A cast elbow in a robot's wrist is open at its top and back, so that a fitter can reach two joints. This part closes it and completes its outside.

Origin where the axes cross; one Ø67 barrel runs along +x, the other down. The outer bend has a radius of about 15. Seen from the side, the cap starts at a line from (39.5, 60) through (36.8, 9), (−1, 9) and (−3, −35) to (−60, −35), in x and z, and its three corners between those ends are rounded with radii of 6, 8 and 10, in that order; the casting's rim is 0.7 mm beyond it, for foam tape.

M2 threads look up at (22, ±21) and (−13, ±21.5), in pockets whose metal floors are at z = 7.5. A casting neck of Ø60.6 reaches under the cap from x = 33.5. Wires loop up to z = 17.

It meets knocks, splashes and a damp cloth, and is painted. 600 a year.

With 600 a year and a shape that is curved both ways, moulding in PC-ABS fits: it is tough, takes paint and gives the bosses in the same shot.

The outside continues the Ø67 elbow. The wall is 2.5 mm, which leaves 0.7 mm round the casting's neck and ample room over the wires. The cap is one L-shaped piece over top and back, so removing it opens both joints. It lifts off upward, and so does the mould: the skirt at the back flares slightly toward its hem for release.

Four wells lead the M2 screws down to floors 1.5 mm thick, close to the seat. Each well stands in a boss, tied to the side wall by a rib about 2 mm thick. The floors have Ø3.4 holes for brass limiters, which stand on the pockets' metal floors. They take the screws' force, so the plastic doesn't creep and the foam is squeezed by the same amount everywhere.

The part in CadQuery (millimetres):

```python
"""Wrist cap."""

import math
import cadquery as cq

WRIST_D = 67
CAP_WALL = 2.5
SEAM = 1  # gap between two links
J4_SEAM = 71
J5_SEAM = 64
WRIST_CORNER = (10, 15)
WRIST_CAP_SEAT = 9
WRIST_CAP_LINE = [(39.5, 60), (36.8, WRIST_CAP_SEAT, 6), (-1, WRIST_CAP_SEAT, 8), (-3, -35, 10), (-60, -35), (-60, 60)]
WRIST_SCREWS = [(x, y * side, way * side) for x, y, way in ((22, 21, 90), (-13, 21.5, 120)) for side in (1, -1)]
LIMITER_L, LIMITER_OUT, LIMITER_HEAD_T = 3.5, 1.5, 0.5  # the brass sleeve round a cover's screw, and how far it stands out of its boss
CLEARANCE = {2: 2.4, 2.5: 2.9, 3: 3.4, 4: 4.5, 5: 5.5, 6: 6.6}
SCREW = 2
LIMITER_D = CLEARANCE[SCREW] + SCREW / 2
RECESS_D = LIMITER_D + 1.1
SCREW_SEAT = LIMITER_L - LIMITER_OUT


def ellipse(row):
    """The outline of an elliptical section, in quarters."""
    inner, outer, width = row
    middle, u = (inner + outer) * 0.5, (outer - inner) * 0.5
    normal = u.cross(cq.Vector(0, 1, 0))
    return cq.Wire.assembleEdges(
        [cq.Edge.makeEllipse(u.Length, width / 2, middle, normal, angle1=a, angle2=a + 90, xdir=u) for a in (0, 90, 180, 270)]
    )


def bend(start, mitre, end, steps=16):
    """The sections round a bend, from its start to its end."""
    rows = []
    for k in range(steps + 1):
        t = k / steps
        a, b, c = (1 - t) ** 2, math.sqrt(2) * t * (1 - t), t**2
        rows.append(tuple((p * a + q * b + r * c) * (1 / (a + b + c)) for p, q, r in zip(start, mitre, end)))
    return rows


def limb(first, mitre, last, inner_r, outer_r):
    """A smooth tube with a bend, symmetric about the XZ plane. Each row is an elliptical section: its (x, z) on the inside and on the
    outside of the bend, and its width; the middle one is a mitre, with the inner and the outer radius of its bend."""
    first, mitre, last = [(cq.Vector(a[0], 0, a[1]), cq.Vector(b[0], 0, b[1]), width) for a, b, width in (first, mitre, last)]

    def bend_end(neighbour):
        inner, outer, width = mitre
        a, b = neighbour[0] - inner, neighbour[1] - outer
        return (
            inner + a.normalized() * inner_r,
            outer + b.normalized() * outer_r,
            width + (neighbour[2] - width) * (inner_r + outer_r) / (a.Length + b.Length),
        )

    start, end = bend_end(first), bend_end(last)
    spans = [
        cq.Solid.makeLoft([ellipse(first), ellipse(start)], True),
        cq.Solid.makeLoft([ellipse(row) for row in bend(start, mitre, end)]),
        cq.Solid.makeLoft([ellipse(end), ellipse(last)], True),
    ]
    skin = [face for span in spans for face in span.Faces() if face.geomType() != "PLANE"]
    ends = [cq.Face.makeFromWires(ellipse(row)) for row in (first, last)]
    return cq.Workplane(obj=cq.Solid.makeSolid(cq.Shell.makeShell(skin + ends)))


def elbow_body(d, down, out, corner, wall=0, flare=0):
    """Two barrels, along -z and +x, that meet in a bend; flare widens the first toward its end, as draft."""
    r = d / 2 - wall
    return limb(
        ((r + flare, -down), (-r - 1.6 * flare, -down), 2 * (r + flare)),
        ((r, -r), (-r, r), 2 * r),
        ((out, -r), (out, r), 2 * r),
        corner[0] + wall,
        corner[1] - wall,
    )


def cap_zone(line):
    """All that lies on a cap's side of its parting line."""
    zone = cq.Workplane("XZ").polyline([p[:2] for p in line]).close().extrude(70, both=True)
    for x, z, *r in line:
        if r:
            zone = zone.edges("|Y").edges(cq.selectors.NearestToPointSelector((x, 0, z))).fillet(r[0])
    return zone


def places(z=0):
    """The screws' places, from the cap's seat up."""
    return [cq.Location((x, y, WRIST_CAP_SEAT + z), (0, 0, 1), way) for x, y, way in WRIST_SCREWS]


def tongue(width, reach, height, taper=0):
    """A rib that runs out along +x into a wall, and hangs down from its place."""
    draft = height * math.tan(math.radians(taper))
    return (
        cq.Workplane("XY")
        .center(reach / 2, 0)
        .slot2D(reach + width, width)
        .workplane(offset=-height)
        .slot2D(reach + width - 2 * draft, width - 2 * draft)
        .loft(ruled=True)
    )


def cover_room(room):
    """The hollow of a moulded cover, less its screw bosses and their ribs."""
    boss = cq.Solid.makeCone(RECESS_D / 2 + 1.5, RECESS_D / 2 + 2.1, 34)
    rib = tongue(2.6, 16, 34, taper=0.6).val()
    for place in places():
        room = room.cut(cq.Workplane(obj=boss.moved(place)))
    for place in places(34):
        room = room.cut(cq.Workplane(obj=rib.moved(place)))
    return room


def recesses():
    """The drafted wells for a cover's screws."""
    floor = SCREW_SEAT - LIMITER_HEAD_T
    well = (
        cq.Workplane("XZ")
        .polyline([(0, 0), (LIMITER_D / 2, 0), (LIMITER_D / 2, floor), (RECESS_D / 2, floor), ((RECESS_D + 1) / 2, 38), (0, 38)])
        .close()
        .revolve(360, (0, 0, 0), (0, 1, 0))
        .val()
    )
    return [well.moved(place) for place in places()]


def moulded_cover(outside, room, zone):
    shell = outside.intersect(zone).cut(room)
    for well in recesses():
        shell = shell.cut(cq.Workplane(obj=well))
    return shell


def wrist_body(wall=0, flare=0):
    return elbow_body(WRIST_D, J5_SEAM - SEAM / 2, J4_SEAM - SEAM / 2, WRIST_CORNER, wall, flare)


flare = 0.7  # draft on the skirt
result = moulded_cover(wrist_body(flare=flare), cover_room(wrist_body(CAP_WALL, flare=flare)), cap_zone(WRIST_CAP_LINE))
```
